At the rear of a patch panel, each four-pair cable ends in a row of eight punch-down terminals. This part guides and grips the wires and holds the contacts. Datum: the circuit board's back, Z away from it, X along the row.

- Wires: insulation 0.85 to 1.05 mm, 3.81 mm apart, laid across the row. Installers must be able to split twisted pairs on it.
- Contacts: flat forks 0.76 mm thick, 2.9 mm wide, 10.4 mm high, entering from the board side. Barbs 3.2 mm wide bite in just above Z 1. The wire must stop at Z 8.
- Tool: 110 type. It straddles teeth 4.2 mm wide and trims the wire beside them, with 150 N.
- Neighbouring blocks repeat every 30.8 mm. A rear cover's underside lies at Z 3, with a slot 6.0 mm wide for the row; it must hold the block down when a wire is tugged.

960,000 a year.

Repeated blows call for a tough plastic, so the block is moulded in PC V0. It is 30.6 mm long, 0.2 mm less than its pitch.

The foot is 7 mm wide and 3 mm high, so the cover overlaps it by 0.5 mm on each side. Above it the body is 5.6 mm wide, and the teeth 4.2 mm. That leaves ledges of about 0.65 mm at Z 8, where the tool trims the wire.

Tall pointed teeth, up to 13.6 mm, split each pair; lower, blunter ones at 12.2 mm stand between pairs, so the installer can feel which is which. The wire slots are 1 mm wide, with a floor at Z 8 on both sides of the fork. At both ends lips narrow them to 0.7 mm, which grips even 0.85 mm insulation and keeps tugs off the contact.

The forks' pockets come up from below to 10.6 mm and meet the slots, so the mould simply opens. Their ends narrow from 1.4 to 1.0 mm to centre the forks.

CAD program (CadQuery, mm):

```python
"""IDC block. Four pairs: a tall tooth splits each pair, a low one stands between pairs."""

from math import radians, tan
import cadquery as cq

DRAFT = 0.5
PINS = 8
WIRE_PITCH = 3.81
BLOCK_L, BLOCK_W, BLOCK_H = 30.6, 5.6, 13.6
TOOTH_Z, LOW_TOOTH_Z, TOOTH_TIP, LOW_TOOTH_TIP, RIDGE_W = 11.4, 12.2, 0.8, 1.6, 3.6
TOOTH_W = 4.2  # a 110 tool straddles the teeth and trims the wire on the ledge beside them
WIRE_SLOT, WIRE_MOUTH, WIRE_FLOOR = 1, 1.1, 8
PINCH_W, PINCH_Z, PINCH_L = 0.7, 10, 0.8  # lips at both ends of each slot wedge and grip the insulation
FOOT_W, FOOT_H = 7, 3
POCKET_W, POCKET_T, POCKET_END, POCKET_H = 3, 1.4, 1, 10.6


def lean(length):
    return length * tan(radians(DRAFT))


def fork_pockets():
    # Lens-shaped, so that their narrow ends centre the forks
    lens = (
        cq.Sketch()
        .rarray(WIRE_PITCH, 1, PINS, 1)
        .rect(POCKET_W, POCKET_T)
        .reset()
        .vertices()
        .chamfer((POCKET_T - POCKET_END) / 2)
        .reset()
    )
    return cq.Workplane("XY").placeSketch(lens).extrude(POCKET_H, taper=DRAFT)


def tooth_gaps(width, reach):
    """What is cut away between the teeth, with wire slots of that width, to that reach either side of the middle."""
    wire, slot, mouth = WIRE_PITCH / 2, width / 2, WIRE_MOUTH / 2
    # From the middle of a low tooth out to the next tall one
    half = [(LOW_TOOTH_TIP / 2, LOW_TOOTH_Z), (wire - mouth, TOOTH_Z), (wire - slot, PINCH_Z), (wire - slot, WIRE_FLOOR),
            (wire + slot, WIRE_FLOOR), (wire + slot, PINCH_Z), (wire + mouth, TOOTH_Z),
            (WIRE_PITCH - TOOTH_TIP / 2, BLOCK_H)]
    outline = half + [(-x, z) for x, z in reversed(half)]
    gaps = (
        cq.Sketch()
        .rarray(2 * WIRE_PITCH, 1, PINS // 2 + 1, 1)
        .polygon(outline + outline[:1])
        .reset()
    )
    return cq.Workplane("XZ", origin=(0, reach, 0)).placeSketch(gaps).extrude(2 * reach)


teeth = (
    cq.Workplane("XY", origin=(0, 0, WIRE_FLOOR))
    .rect(BLOCK_L - 2 * lean(WIRE_FLOOR - FOOT_H), TOOTH_W)
    .extrude(BLOCK_H - WIRE_FLOOR, taper=DRAFT)
    .faces(">Z")
    .edges("|X")
    .chamfer((TOOTH_W - RIDGE_W) / 2)
)
foot = cq.Workplane("XY").box(BLOCK_L, FOOT_W, FOOT_H, centered=(True, True, False))

block = (
    cq.Workplane("XY", origin=(0, 0, FOOT_H))
    .rect(BLOCK_L, BLOCK_W)
    .extrude(WIRE_FLOOR - FOOT_H, taper=DRAFT)
    .union(teeth)
    .union(foot)
    .cut(tooth_gaps(PINCH_W, BLOCK_W))
    .cut(tooth_gaps(WIRE_SLOT, TOOTH_W / 2 - PINCH_L))
    .cut(fork_pockets())
)

result = block
```
